- Keeps two loose 1 mm leads from touching the turning armature of a motor's holding brake.
- Datum: rear face of the brake's mounting plate, z = 0.
- The brake's fixed pole is 56 mm across from z = 1.5 to 16.5. The armature, also 56 mm, turns at 3,000 rpm between z = 16.75 and 20.25.
- The leads leave the pole through a 3 mm hole at z = 6.5, then run round the brake at 33 mm radius.
- Three screw heads on the plate reach in to a 59.5 mm circle, up to z = 3. Higher up, 61 mm is free.
- Potted windings begin at z = 21.5.
- It goes on last, from the rear, after the brake's gap has been gauged. No load but the leads' spring.
- 10,000 a year, in a warm, closed motor.

The guard has to stand still close to a spinning disc of the same diameter as its support. A thin sleeve glued on the fixed pole does that. It is moulded in PPS-GF40, which keeps its shape in the warmth.

The sleeve is 21 mm long, so it covers the armature by 0.75 mm and stops 0.5 mm short of the windings. Its first 3 mm are bored 56.2 mm. From there it widens by 1 degree, which frees it from the mould's core and gives over 0.3 mm round the armature. The wall is 1.2 mm; at the plate the outside is 58.6 mm and clears the screw heads.

A notch 8 mm wide and 9 mm deep in the plate end slips over the leads where they come out, so the sleeve goes on with the brake already wired. Its inner corners are rounded, and its sides taper for the mould.

CAD program (build123d, mm):

```python
"""Brake shroud, drawn the other way up from the brief: z = 0 is the end at the windings, z = 21 the end on the brake's plate."""

from math import radians, tan
from build123d import *

DRAFT_LOW = 3
HOLE_LEAD = 0.3
BRAKE_D = 56
SHROUD_BORE, SHROUD_T, SHROUD_L, SHROUD_SEAT, SHROUD_FLARE = BRAKE_D + 0.2, 1.2, 21, 3, 1  # keeps the leads off the armature
SHROUD_NOTCH = (8, 9)


def lean(depth, angle):
    return depth * tan(radians(angle))


def half_section(points):
    """A half section through (radius, z) or (radius, z, fillet), to be revolved about z."""
    with BuildSketch(Plane.XZ) as section:
        with BuildLine():
            Polyline([p[:2] for p in points], close=True)
        make_face()
        for r, z, radius in (p for p in points if len(p) == 3):
            fillet(section.vertices().sort_by_distance((r, z, 0))[0], radius)
    return section.sketch


SHROUD_INSIDE = [(SHROUD_BORE / 2 + lean(SHROUD_L - SHROUD_SEAT, SHROUD_FLARE), 0), (SHROUD_BORE / 2, SHROUD_L - SHROUD_SEAT), (SHROUD_BORE / 2, SHROUD_L - HOLE_LEAD)]

mouth, seat = SHROUD_INSIDE[0][0], SHROUD_BORE / 2
with BuildPart() as shroud:
    revolve(half_section([*SHROUD_INSIDE, (seat + HOLE_LEAD, SHROUD_L), (seat + SHROUD_T, SHROUD_L), (mouth + SHROUD_T, 0)]))
    with BuildSketch(Plane((0, 0, SHROUD_L), x_dir=(1, 0, 0), z_dir=(0, 1, 0))) as notch:
        Trapezoid(*SHROUD_NOTCH, 90 - DRAFT_LOW, align=(Align.CENTER, Align.MIN))
        fillet(notch.vertices().group_by(Axis.Y)[-1], SHROUD_T)
    extrude(amount=BRAKE_D, mode=Mode.SUBTRACT)

result = shroud.part
```
